Two motor-driver boards ride under a field robot's rail, in rain. This part houses them. Datum: the middle of a heat sink's flat face, 300 x 150 mm; x rearward, y up, z away from the sink.

- Boards' M3 screws, into the sink: x ±15, ±75, ±135; y -54, -4, 54.
- Six 40 mm posts stand inside, on M4 threads at x -135, 0, 135 and y ±63. They carry a flat lid with a 3 mm foam seal.
- The rail lies on top, at y = 75: M5 screws at x ±105, z 21.
- Grommet holes below (x, z): 25 mm at -28, 21.1; 16 mm at 28, 17.6 and 122, 17.6.
- Grommet holes in the rear wall, 25 mm, z 23: y 43, 6, -50.
- Pass the boards' heat to the sink, and let condensed water out. The boards stand 3 mm off the floor, and thermal pads under them bridge that gap.
- It carries 3 kg in all; ten a year.

The boards' heat has to cross the floor, so the floor should be thin metal lying flat on the sink. A tray of 2 mm 5052 does that, and at ten a year laser cutting and four bends need no special tool.

The floor and four flanges match the sink's 300 x 150 mm. At the bends the corners are relieved. Above them, ears on the flanges close each corner to a 0.5 mm slit, narrow enough to fill with sealant. The reliefs leave an opening of 6 x 5 mm at each corner, and the sealant must fill these too, after coating.

The posts put the lid at 42 mm. I end the flanges at 40 mm, so the 3 mm foam is squeezed to 2 mm and the posts, not the foam, take the screws' force.

The top flange hangs from the rail by two 5.5 mm holes, with a bonded seal under each screw's head to keep rain out. All leads enter below or behind, never through the top or the lid. Two 3 mm drains in the bottom flange let water out. The tray is powder-coated, but its floor is masked on both faces, because 0.08 mm of powder resists heat like some 40 mm of aluminium. Heat paste goes between the floor and the sink.

The part in CadQuery (millimetres):

```python
"""Driver tray."""

import cadquery as cq

PITCH = 40  # 40 series, slot 8
BEAM_L = 1050
RAIL_X = BEAM_L / 2 + PITCH / 2
INNER_X = RAIL_X - PITCH / 2
M5_CLEAR = 5.5
M4_CLEAR = 4.5
BOARD_T = 1.6
SINK_W = 300
SINK_H = 150
FIN_PITCH = 15
SINK_X = INNER_X - 1
DRIVER_Y = 5 * FIN_PITCH
DRIVER_GAP = 3
BRIDGE_X = 2 * FIN_PITCH
PAD_Y = -4
DRIVER_HOLES = [(x, y) for x in (-2 * BRIDGE_X, 0, 2 * BRIDGE_X) for y in (-54, PAD_Y, 54)]  # a screw at each end of a pad keeps the board flat
POWER_STUD = (47, -24)
STUD_H = 7
RISER_H = 6
RING_LUG = dict(wide=11, palm=1.5, neck=(6, 10), barrel=7, axis=4, long=21)  # 10 mm2, M5; its axis from the palm's underside, its lengths from the hole
TRAY_T, TRAY_R, TRAY_DEEP, TRAY_RELIEF, PORT_Z = 2, 2, 40, 2, 23
DRIVER_Z = TRAY_T + DRIVER_GAP
TERMINAL_Z = DRIVER_Z + BOARD_T + STUD_H
PORTS = {"Port": (16, TERMINAL_Z + RING_LUG["axis"]), "Twin": (25, TERMINAL_Z + RISER_H + RING_LUG["palm"]), "Side": (25, PORT_Z), "Signal": (25, PORT_Z)}  # hole and height: the supply's are in line with their lugs
TRAY_POSTS = [(x * FIN_PITCH, y) for x in (-9, 0, 9) for y in (-63, 63)]
FRONT_MINUS, FRONT_PLUS, REAR_MINUS, REAR_PLUS = (board * DRIVER_Y + pole * POWER_STUD[0] for board in (-1, 1) for pole in (-1, 1))
BOTTOM_PORTS = [("Twin", FRONT_PLUS), ("Port", REAR_MINUS), ("Port", REAR_PLUS)]
SIDE_PORTS = {"rear": 43, "front": 6, "signals": -50}  # in the rear wall: each board's motor leads, and both signal leads
DRAIN_D, DRAINS = 3, [(-135, 12), (75, 30)]  # in the bottom wall: they let water out and the tray breathe
TRAY_GAP = 2
TRAY_SCREW_Y, TRAY_SLIT, TRAY_EAR_Z = 105, 0.5, 5  # the flanges' ears close the corners to a slit


def angle_section(plane, a, b, t, r):
    """A bent angle: its outer corner at the origin, its legs along +x and +y."""
    return (
        cq.Workplane(plane)
        .moveTo(r + t, 0)
        .lineTo(a, 0)
        .lineTo(a, t)
        .lineTo(r + t, t)
        .tangentArcPoint((t, r + t), relative=False)
        .lineTo(t, b)
        .lineTo(0, b)
        .lineTo(0, r + t)
        .tangentArcPoint((r + t, 0), relative=False)
        .close()
    )


DRIVER_SCREWS = [(s * DRIVER_Y + x, y) for s in (-1, 1) for x, y in DRIVER_HOLES]
TRAY_H = TRAY_DEEP + TRAY_T
TRAY_SLOT_Z = RAIL_X - SINK_X  # of the rail's slot, from the tray's back
TRAY_FLAT = (SINK_W - 2 * (TRAY_R + TRAY_T), SINK_H - 2 * (TRAY_R + TRAY_T))
TRAY_EARS = (SINK_W, SINK_H - 2 * (TRAY_T + TRAY_SLIT))  # lengths of the long and the short flanges, above their bends
TRAY_M3 = 3.6
BOTTOM_HOLES = [(x, *PORTS[kind]) for kind, x in BOTTOM_PORTS] + [(x, DRAIN_D, z) for x, z in DRAINS]  # place, diameter, height

bend, rise = TRAY_R + TRAY_T, TRAY_H - TRAY_GAP
tray = cq.Workplane("XY").box(*TRAY_FLAT, TRAY_T, centered=(True, True, False))
for turn in (0, 90, 180, 270):
    reach, long = TRAY_FLAT[turn % 180 > 0] / 2 + bend, TRAY_FLAT[turn % 180 == 0] / 2 - TRAY_RELIEF
    plane = cq.Plane(origin=(reach, 0, 0), xDir=(-1, 0, 0), normal=(0, 1, 0))
    flange = angle_section(plane, bend + 1, rise, TRAY_T, TRAY_R).extrude(long, both=True)
    tray = tray.union(flange.rotate((0, 0, 0), (0, 0, 1), turn))

ears = cq.Workplane("XY", origin=(0, 0, TRAY_EAR_Z))
tray = tray.union(
    ears.rarray(1, SINK_H - TRAY_T, 1, 2).rect(TRAY_EARS[0], TRAY_T).extrude(rise - TRAY_EAR_Z)
).union(
    ears.rarray(SINK_W - TRAY_T, 1, 2, 1).rect(TRAY_T, TRAY_EARS[1]).extrude(rise - TRAY_EAR_Z)
)

tray = tray.cut(cq.Workplane("XY").pushPoints(TRAY_POSTS).circle(M4_CLEAR / 2).extrude(TRAY_T))
tray = tray.cut(cq.Workplane("XY").pushPoints(DRIVER_SCREWS).circle(TRAY_M3 / 2).extrude(TRAY_T))
tray = tray.cut(
    cq.Workplane("XZ")
    .pushPoints([(s * TRAY_SCREW_Y, TRAY_SLOT_Z) for s in (-1, 1)])
    .circle(M5_CLEAR / 2)
    .extrude(-SINK_H)
)
for x, d, z in BOTTOM_HOLES:  # lead ports and drains
    tray = tray.cut(cq.Workplane("XZ").center(x, z).circle(d / 2).extrude(SINK_H))
tray = tray.cut(
    cq.Workplane("YZ")
    .pushPoints([(y, PORT_Z) for y in SIDE_PORTS.values()])
    .circle(PORTS["Side"][0] / 2)
    .extrude(SINK_W)
)

result = tray
```
